Panels on a machining table are pushed sideways against two pop-up pins, and this part holds the pins' air cylinders. Each cylinder has an M22 x 1.5 neck, 20 mm long, that screws in from below; the two stand 680 mm apart, placed evenly about the middle. The part rests on two posts with tops of 70 x 30 mm, 1170 mm between centres. Two M8 screws, 14 and 36 mm in from each post's outer edge, go down through it and each post. A panel touches a pin about 110 mm above the posts' tops, and a hand push of 300 N there may move it by 0.5 mm at most. The yearly need is 240.

I use flat bar, 70 x 20 mm in 6061-T6, sawn to 1200 mm so that it ends flush with the outer faces of the posts. The 20 mm thickness gives the cylinder's neck its full length of thread, and the 70 mm matches the posts.

The push acts well above the bar, so it twists as well as bends it. With 300 N on one pin, 245 mm from the nearer post, the bar bends sideways by 0.11 mm. The twist adds about 0.17 mm at panel height. With about 0.1 mm of bend in the pin itself that makes 0.4 mm, inside the 0.5 allowed.

The rest is drilling: two M22 x 1.5 threads on the centre line and four plain 9 mm holes for the M8 screws. The stock faces stay as they come, since the pins' position is set when the rail is screwed down.

The part in CadQuery (millimetres):

```python
"""Side rail."""

import cadquery as cq

CLEARANCE = {8: 9}

GUIDE_YS = (160, 1330)
STOP_THREAD = 22
STOP_NECK = 20
SIDE_POST = (70, 30)
POST_PITCH = GUIDE_YS[1] - GUIDE_YS[0]
SIDE_RAIL = (SIDE_POST[0], POST_PITCH + SIDE_POST[1], STOP_NECK)
SIDE_STOPS = [(0, y) for y in (-340, 340)]
SIDE_RAIL_SCREWS = [(x, y) for x in (-21, 1) for y in (-POST_PITCH / 2, POST_PITCH / 2)]


def make_side_rail():
    return (
        cq.Workplane("XY")
        .box(*SIDE_RAIL)
        .faces(">Z")
        .workplane(origin=(0, 0, 0))
        .pushPoints(SIDE_RAIL_SCREWS)
        .hole(CLEARANCE[8])
        .faces(">Z")
        .workplane(origin=(0, 0, 0))
        .pushPoints(SIDE_STOPS)
        .hole(STOP_THREAD)
    )


result = make_side_rail()
```
